- The sole of a two-legged robot of 1.9 kg, which at times stands on one foot, on flat indoor floors.
- A servo carrier sits on top. Its floor is 2 mm thick and has four 4.2 mm holes at 48 mm across by 10 mm along. Their centre is the datum.
- The ankle's pitch axis is 15.5 mm ahead of the datum and its roll axis 10.5 mm toward the other foot. Both servos stall at 1.47 N m.
- The other foot's datum is 92 mm away.
- Nothing may stand out below the sole.
- The same piece should fit left and right.
- 4,000 a year.

The ankle limits a useful sole. With 18.6 N on one foot it stalls at 1.47 / 18.6 = 79 mm from its axis. A length of 120 mm puts the toe 56 mm ahead of the pitch axis and the heel 64 mm behind, both usable. A width of 62 mm leaves 30 mm between the feet, and a symmetrical outline serves both sides.

The plate is 2 mm 5052-H32, laser cut at this volume. An M4 countersunk head is deeper than the sheet, so I use M3 screws in the carrier's 4.2 mm holes, with wide flange nuts on top. The sinks are 6.6 mm across on 4 mm holes and take 1.3 mm of the thickness; the heads lie 0.15 mm inside the sole.

Six 15 mm holes save about 6 g. With the whole weight on the toe's edge, the section through the first pair ahead of the carrier is 32 mm wide and sees 18.6 x 40 / 21.3 = 35 MPa.

CAD program (build123d, mm):

```python
"""Foot plate. The sole lies on z = 0 and the toe points to +y; the brief's datum is at x = 0, y = 18.6."""

from build123d import *

T = 2
M4_HOLE = 4.2
U_SPAN = 56
FORK_PLAY = 0.5  # U_SPAN to POST_PROUD are sizes of the ankle's joint; here they only place the carrier's holes
FLANGE_T = 0.9
POST_L = 3
POST_PROUD = POST_L - T
EAR_PITCH = (48, 10)
ROW_2 = U_SPAN / 2 - T - FORK_PLAY - FLANGE_T - POST_PROUD  # the front row of the carrier's holes
ROW_GAP = EAR_PITCH[1]  # between the carrier's two rows of holes
ROW_1 = ROW_2 - ROW_GAP
FOOT_W = 62
FOOT_HEEL = -30
FOOT_TOE = 90
FOOT_R = 10
FOOT_HOLE = 15
FOOT_HOLE_PITCH = 25
FOOT_HOLE_ROWS = (-12, 50, 74)
FOOT_SINK = 6.6  # 90 degrees, for the head of a DIN 965 M3, whose full cone is 6.3
FOOT_SCREW_HOLE = 4  # so wide that the countersink takes only two thirds of the sheet


def grid(pitch_x, rows, d):
    return [(k * pitch_x / 2, y, d) for y in rows for k in (-1, 1)]


WING_HOLES = grid(EAR_PITCH[0], (ROW_1, ROW_2), M4_HOLE)
FOOT_HOLES = grid(FOOT_HOLE_PITCH, FOOT_HOLE_ROWS, FOOT_HOLE)


def holes(spots, plane=Plane.XY):
    with BuildSketch(plane) as sketch:
        for x, y, d in spots:
            with Locations((x, y)):
                Circle(d / 2)
    return sketch.sketch


with BuildPart() as foot:
    with BuildSketch():
        with Locations((0, (FOOT_HEEL + FOOT_TOE) / 2)):
            RectangleRounded(FOOT_W, FOOT_TOE - FOOT_HEEL, FOOT_R)
    extrude(amount=T)
    extrude(holes(FOOT_HOLES), amount=T, mode=Mode.SUBTRACT)
    with Locations(*[Location((x, y, 0), (180, 0, 0)) for x, y, _ in WING_HOLES]):
        CounterSinkHole(FOOT_SCREW_HOLE / 2, FOOT_SINK / 2, counter_sink_angle=90)

result = foot.part
```
